A drone's flight gyros must not feel the rotors, which shake the frame at 29 Hz and 58 Hz in hover. The gyros sit on their own small circuit board, 28 x 26 x 1.6 mm and about 2 g, and that is too light to isolate by itself. Design the carrier that goes under it.

The carrier rests on four self-adhesive gel dampers, 6 mm across, at x and y = ±14 mm from its centre. Each has a stiffness of 0.1 N/mm. The board is glued on top. A hood leaves 12 mm above the dampers, of which board and cable take 4.

The shake at 29 Hz should be cut at least by half. It is dry under the hood, though damp air gets in. 20,000 a year.

The dampers are given, so only mass can lower the frequency. Four of them make 400 N/m. To halve 29 Hz, the carrier should swing near 15 Hz, which takes about 400 / (2π × 15)² = 0.045 kg.

A plain steel plate, 36 x 36 x 4 mm, weighs 40 g, and with the board 42 g. That gives √(400 / 0.042) / 2π = 15.5 Hz. Without damping about 0.4 of the shake gets through at 29 Hz, and under a tenth at 58.

Steel keeps it thin. Aluminium of the same outline would have to be 11.6 mm thick, and only 8 mm are free.

The 36 mm side covers the dampers' outer edges, at 17 mm from the centre, with 1 mm to spare. The faces stay flat for adhesive. So it is a simple blank with 4 mm corners, stamped from S235, tumbled, and zinc plated against damp.

CAD program (CadQuery, mm):

```python
"""Gyro weight. With the gyro board on it, it swings on its dampers at 15 Hz, below the rotors' 29 and 58"""

import cadquery as cq

GYRO_WEIGHT = 36
GYRO_WEIGHT_T = 4

result = (
    cq.Workplane("XY")
    .rect(GYRO_WEIGHT, GYRO_WEIGHT)
    .extrude(GYRO_WEIGHT_T)
    .edges("|Z")
    .fillet(GYRO_WEIGHT_T)
)
```
